Job: the sliding bolt that holds the top of a lift-out cabinet panel, drawn back with one finger. 16,000 a year.

Datum: centre of the latch on the panel's outer face; z inward, x toward the post.

- Track, in ABS: 18 mm wide at its rim, 1 degree of draft, x −19.5 to 20.5, z 0.76 to 14. Exit at +x 14.6 mm wide.
- Window for the finger: x ±12. It must stay covered in both positions.
- Panel edge at x 34, with a slot 15 mm high from z 7 to 14.1.
- Post face at x 35.5, with a slot 17 mm high from z 6.65 to 14.45.
- Spring: 9 mm outside, centred at z 8.5, pushing at x −7.5 with 3 N at rest.

The bolt must retract by itself when the panel is pushed in against the post, and its tip must come inside the panel's edge when drawn. No grease.

It slides dry on ABS thousands of times, so I mould it in acetal.

The tongue ends at x 39.5, 4 mm into the post. The body stops against the track's front at x 20.5, and its tail at x −13.5 leaves 6 mm to move. Drawn back, the tip stands at x 33.5, half a millimetre inside the panel's edge.

The tongue's inner corner is cut back 4.8 mm over 5.8 mm of depth, about 40 degrees. That is more than the 4 mm of engagement, so the post's edge pushes the bolt all the way in. The opposite face is flat and holds the panel.

A finger cup, 25 × 14.4 mm inside and 11.2 mm deep, lies behind the window. A thin apron behind it keeps the window shut while the bolt is out, and two cheeks on the apron guide the spring. The tongue is cored to a 1.5 mm face with two ribs, to keep the walls even.

The part in CadQuery (millimetres):

```python
"""Latch bolt."""

import cadquery as cq

DEPTH = 600
FRONT = -DEPTH / 2
BACK = DEPTH / 2
FRAME_FRONT = FRONT + 18.2
FRAME_BACK = BACK - 2.8
FRAME_DEPTH = FRAME_BACK - FRAME_FRONT
UPRIGHT = 54
OPENING = FRAME_DEPTH - 2 * UPRIGHT
LATCH_X = 200
WALL = 1.5
ROUND = 0.4
DRAFT = 1
CASE_FROM = -27
CASE_TO = 22
BOLT_TAIL, CUP_FROM, BOLT_WIDTH, BOLT_FACE, BOLT_DEPTH = -13.5, -7.5, 17.4, 1, 13.7
CUP_TO = CASE_TO - WALL
TONGUE_TIP, TONGUE_WIDTH, TONGUE_FACE, TONGUE_BACK, TONGUE_RAMP = OPENING / 2 - LATCH_X + 4, 14, 7.4, BOLT_DEPTH, (4.8, 5.8)
LATCH_SPRING = {"wire": 0.6, "outer": 9, "active_coils": 5, "free_length": 26, "fitted_length": CUP_FROM - CASE_FROM - WALL}
SPRING_POCKET = LATCH_SPRING["outer"] + 1

tongue = (
    cq.Workplane("XY", origin=(0, 0, BOLT_FACE))
    .moveTo((CUP_TO - 1 + TONGUE_TIP) / 2, 0)
    .rect(TONGUE_TIP - CUP_TO + 1, TONGUE_WIDTH)
    .extrude(TONGUE_BACK - BOLT_FACE, taper=DRAFT)
)
core = (
    cq.Workplane("XY", origin=(0, 0, TONGUE_BACK))
    .moveTo(CUP_TO + TONGUE_TIP / 2, 0)
    .rect(TONGUE_TIP, TONGUE_WIDTH - 2 * WALL - 0.4)  # cored to two ribs
    .extrude(TONGUE_FACE + WALL - TONGUE_BACK, taper=DRAFT)
)
side = (
    cq.Workplane("XZ")
    .polyline([
        (CUP_TO - WALL, BOLT_FACE),
        (CUP_TO, BOLT_FACE),
        (CUP_TO + 0.5, TONGUE_FACE),
        (TONGUE_TIP, TONGUE_FACE),
        (TONGUE_TIP, TONGUE_BACK - TONGUE_RAMP[1]),
        (TONGUE_TIP - TONGUE_RAMP[0], TONGUE_BACK),
        (CUP_TO - WALL, TONGUE_BACK),
    ])  # catch face and lead-in
    .close()
    .extrude(TONGUE_WIDTH, both=True)
)
tongue = tongue.cut(core).intersect(side)

cheek_in = SPRING_POCKET / 2
cheek_out = cheek_in + WALL
body = (
    cq.Workplane("XY", origin=(0, 0, BOLT_FACE))
    .polyline([
        (CUP_TO, -BOLT_WIDTH / 2),
        (CUP_TO, BOLT_WIDTH / 2),
        (CUP_FROM, BOLT_WIDTH / 2),
        (CUP_FROM, cheek_out),
        (BOLT_TAIL, cheek_out),  # cheeks beside the spring
        (BOLT_TAIL, cheek_in),
        (CUP_FROM, cheek_in),
        (CUP_FROM, -cheek_in),
        (BOLT_TAIL, -cheek_in),
        (BOLT_TAIL, -cheek_out),
        (CUP_FROM, -cheek_out),
        (CUP_FROM, -BOLT_WIDTH / 2),
    ])
    .close()
    .extrude(BOLT_DEPTH - BOLT_FACE, taper=DRAFT)
)
apron = (
    cq.Workplane("XY", origin=(0, 0, BOLT_FACE))
    .moveTo((BOLT_TAIL + CUP_FROM + 1) / 2, 0)
    .rect(CUP_FROM - BOLT_TAIL + 1, BOLT_WIDTH)  # apron that shuts the window
    .extrude(WALL, taper=DRAFT)
)
cup = (
    cq.Workplane("XY", origin=((CUP_FROM + CUP_TO) / 2, 0, BOLT_FACE))
    .placeSketch(
        cq.Sketch()
        .rect(CUP_TO - CUP_FROM - 2 * WALL, BOLT_WIDTH - 2 * WALL)
        .vertices()
        .fillet(1)
    )  # finger cup
    .extrude(BOLT_DEPTH - BOLT_FACE - WALL, taper=DRAFT)
)

cup_floor = BOLT_DEPTH - WALL
result = (
    tongue.union(body)
    .union(apron)
    .cut(cup)
    .edges(cq.selectors.BoxSelector(
        (CUP_FROM, -BOLT_WIDTH / 2, cup_floor - 0.05),
        (CUP_TO, BOLT_WIDTH / 2, cup_floor + 0.05),
    ))
    .fillet(2 * ROUND)
)
```
